Design the backbone of a small motorised slide; 1,500 a year. Datum: idle end face, underside, centre plane.

- Length 216 mm, foot 40 mm wide. Drop-in slot-6 nuts hold it from below in two rows 20 mm apart.
- Guide rail, 12 wide, 159 long, sole at height 13: six M3 from x = 23, 25 apart. Its block is 27 wide and hangs to height 16. The carriage passes at height 25.
- Bearing support, 9 thick, front face at x = 160, sole at height 13, 27 wide. Two M4 from below at x = 164.5, 10 either side; an 11.8 wide foot runs to x = 196.5, with an M3 at x = 192. It passes on up to 1,270 N along x, 30 above its sole, and must settle 0.15 sideways.
- Plates on both ends: M4 at ±16.5, height 10.5; 3 mm dowels at ±10, height 9.5.
- Limit switches on M3 square nuts, anywhere along both sides.

Clean, dry, indoors.

Nearly everything here runs the full length, so I extrude it in 6063-T6: 1,500 × 0.216 = 324 m a year carries a die. The die gives the mounting grooves, the side slots (3.5 mm open, for square nuts) and two 3.3 mm ports that only need tapping M4 at the ends.

A 28 mm channel in the 24 mm high section sinks the rail and clears the block by 0.5 mm a side. Two ribs, 2 mm high, leave a 12.1 mm seat that locates the rail and gives the support's foot its 0.15 mm a side. Seat and floor are milled in one set-up, so rail and support share one height.

A 9.1 mm gap cut in the ribs keys the 9 mm support against thrust. Its screw heads seat 6.5 mm up inside the mounting grooves, clear of the machine plate; slot nuts can't slide past them. The M3 threads have 7 mm of metal above a hollow.

The model, in CadQuery:

```python
"""Base. Origin: the middle of the underside at the idle end."""

import math
import cadquery as cq

STROKE, OVERTRAVEL = 100, 1  # end plate and support each lie this far beyond the stroke
EDGE = 0.3  # edge break and lead-in
DRILL_POINT = 118
TAP_DRILL = {3: 2.5, 4: 3.3}
CLEARANCE = {3: 3.4, 4: 4.5}
COUNTERBORE = {3: 6.5, 4: 7.4}
DOWEL_PITCH = 20
DOWEL_Z = 9.5
DOWEL_TIGHT = 2.97
DOWEL_HOLE = 5  # depth in base and end plate
BASE_L, BASE_W, BASE_H = 216, 40, 24
BASE_R = 0.5
CHANNEL_W, SEAT_Z = 28, 13
SEAT_PLAY = 0.1  # of rail, guide block and support in their seats
RIB_W, RIB_H = 17, 2  # over the two ribs that locate the rail
PORT_PITCH, PORT_Z = 33, 10.5  # screw ports
PORT_THREAD = 13  # tapped M4 at both ends
SIDE_SLOT_Z, SIDE_SLOT_OPEN = 17.5, 3.5
SIDE_SLOT_LIP, SIDE_SLOT_H, SIDE_SLOT_DEEP = 1, 5.8, 2.2  # for DIN 562 M3 nuts
FLOOR_SLOT_PITCH = 20  # two grooves for drop-in nuts of slot 6 profiles
FLOOR_SLOT_OPEN, FLOOR_SLOT_LIP, FLOOR_SLOT_W, FLOOR_SLOT_DEEP, FLOOR_SLOT_FLANK = 6.2, 1.8, 11, 6, 2.5
VOID_W = 5  # hollow under the rail
CARRIAGE_L = 58
SUPPORT_T = 9
FOOT_SCREW = 32
SUPPORT_HEAD_Z = 6.5  # seat of the heads of the support's two M4 screws, above the underside
RAIL_W = 12
RAIL_PITCH, RAIL_FIRST, RAIL_HOLES = 25, 23, 6  # the first hole from the base's end
SPAN = STROKE + 2 * OVERTRAVEL + CARRIAGE_L
RIB_GAP = SUPPORT_T + SEAT_PLAY
RIB_GAP_X = SPAN + SUPPORT_T - RIB_GAP / 2  # its middle, from the base's end
RAIL_XS = [RAIL_FIRST + k * RAIL_PITCH for k in range(RAIL_HOLES)]  # from the base's end


def pair(pitch, v=0):
    return [(-pitch / 2, v), (pitch / 2, v)]


def motor_side(x, z=0):
    """A face across the axis that looks toward the motor."""
    return cq.Plane(origin=(x, 0, z), xDir=(0, 1, 0), normal=(1, 0, 0))


def idle_side(x, z=0):
    """A face across the axis that looks toward the idle end."""
    return cq.Plane(origin=(x, 0, z), xDir=(0, -1, 0), normal=(-1, 0, 0))


def underside(x, z):
    return cq.Plane(origin=(x, 0, z), xDir=(0, 1, 0), normal=(0, 0, -1))


def point_length(d):
    return d / 2 / math.tan(math.radians(DRILL_POINT / 2))


def stepped_hole(*steps, point=False):
    """A hole down from z = 0 in steps of (diameter, depth), with a chamfered mouth."""
    outline, top = [(0, 0), (steps[0][0] / 2 + EDGE, 0)], EDGE
    for d, depth in steps:
        outline += [(d / 2, -top), (d / 2, -depth)]
        top = depth
    outline.append((0, -top - point * point_length(steps[-1][0])))
    return cq.Workplane("XZ").polyline(outline).close().revolve(360, (0, 0, 0), (0, 1, 0))


def holes(plane, points, hole):
    """The same hole at several points of a plane."""
    return cq.Workplane(plane).pushPoints(points).eachpoint(lambda loc: hole.val().moved(loc), True)


def base_extrusion():
    """The extrusion."""
    body = (
        cq.Workplane("XY")
        .box(BASE_L, BASE_W, BASE_H, centered=(False, True, False))
        .cut(
            cq.Workplane("XY", origin=(0, 0, SEAT_Z))
            .box(BASE_L, CHANNEL_W, BASE_H, centered=(False, True, False))
        )
        .edges("|X")
        .edges("<Z or >Z")
        .fillet(BASE_R)
    )

    # ribs, and the rail's seat between them
    seat, rib_top = (RAIL_W + SEAT_PLAY) / 2, SEAT_Z + RIB_H
    rib = (
        cq.Workplane("YZ")
        .polyline([
            (seat, SEAT_Z),
            (seat, rib_top - EDGE),  # lead-in for rail and foot
            (seat + EDGE, rib_top),
            (RIB_W / 2, rib_top),
            (RIB_W / 2, SEAT_Z),
        ])
        .close()
        .extrude(BASE_L)
    )
    body = body.union(rib).union(rib.mirror("XZ"))

    # side slots
    body = body.cut(
        cq.Workplane("YZ")
        .pushPoints(pair(BASE_W, SIDE_SLOT_Z))
        .rect(2 * (SIDE_SLOT_LIP + SIDE_SLOT_DEEP), SIDE_SLOT_OPEN)
        .extrude(BASE_L)
    ).cut(
        cq.Workplane("YZ")
        .pushPoints(pair(BASE_W - 2 * SIDE_SLOT_LIP - SIDE_SLOT_DEEP, SIDE_SLOT_Z))
        .rect(SIDE_SLOT_DEEP, SIDE_SLOT_H)
        .extrude(BASE_L)
    )

    # mounting slots
    half = [(FLOOR_SLOT_OPEN / 2, 0), (FLOOR_SLOT_OPEN / 2, FLOOR_SLOT_LIP), (FLOOR_SLOT_W / 2, FLOOR_SLOT_LIP),
            (FLOOR_SLOT_W / 2, FLOOR_SLOT_DEEP - FLOOR_SLOT_FLANK), (FLOOR_SLOT_W / 2 - FLOOR_SLOT_FLANK, FLOOR_SLOT_DEEP)]
    slot = cq.Workplane("YZ").polyline(half + [(-y, z) for y, z in half[::-1]]).close().extrude(BASE_L)
    for y, z in pair(FLOOR_SLOT_PITCH):
        body = body.cut(slot.translate((0, y, z)))

    void = (
        cq.Workplane("XY", origin=(0, 0, FLOOR_SLOT_LIP))
        .box(BASE_L, VOID_W, FLOOR_SLOT_DEEP - FLOOR_SLOT_LIP, centered=(False, True, False))
        .edges("|X")
        .fillet(BASE_R)
    )
    ports = cq.Workplane("YZ").pushPoints(pair(PORT_PITCH, PORT_Z)).circle(TAP_DRILL[4] / 2).extrude(BASE_L)
    return body.cut(void).cut(ports)


# the support's gap in the ribs; its flanks take the thrust
base = base_extrusion().cut(
    cq.Workplane("XY", origin=(RIB_GAP_X, 0, SEAT_Z))
    .box(RIB_GAP, CHANNEL_W, RIB_H, centered=(True, True, False))
)
base = (
    base.edges("|Y")
    .edges(cq.selectors.BoxSelector(
        (RIB_GAP_X - RIB_GAP, -RIB_W, SEAT_Z + RIB_H - EDGE),
        (RIB_GAP_X + RIB_GAP, RIB_W, SEAT_Z + RIB_H + EDGE),
    ))
    .chamfer(EDGE)  # lead-in for the tongue
)

base = base.cut(holes(
    cq.Plane(origin=(0, 0, SEAT_Z), xDir=(1, 0, 0), normal=(0, 0, 1)),
    [(x, 0) for x in (*RAIL_XS, SPAN + FOOT_SCREW)],
    stepped_hole((3, SEAT_Z - FLOOR_SLOT_DEEP)),
))

base = (
    base.copyWorkplane(cq.Workplane(underside(SPAN + SUPPORT_T / 2, 0)))
    .pushPoints(pair(FLOOR_SLOT_PITCH))
    .cboreHole(CLEARANCE[4], COUNTERBORE[4], SUPPORT_HEAD_Z, SEAT_Z)
)

for end in (idle_side(0), motor_side(BASE_L)):
    base = base.cut(holes(end, pair(PORT_PITCH, PORT_Z), stepped_hole((4, PORT_THREAD))))
    base = base.cut(holes(end, pair(DOWEL_PITCH, DOWEL_Z), stepped_hole((DOWEL_TIGHT, DOWEL_HOLE), point=True)))

result = base
```
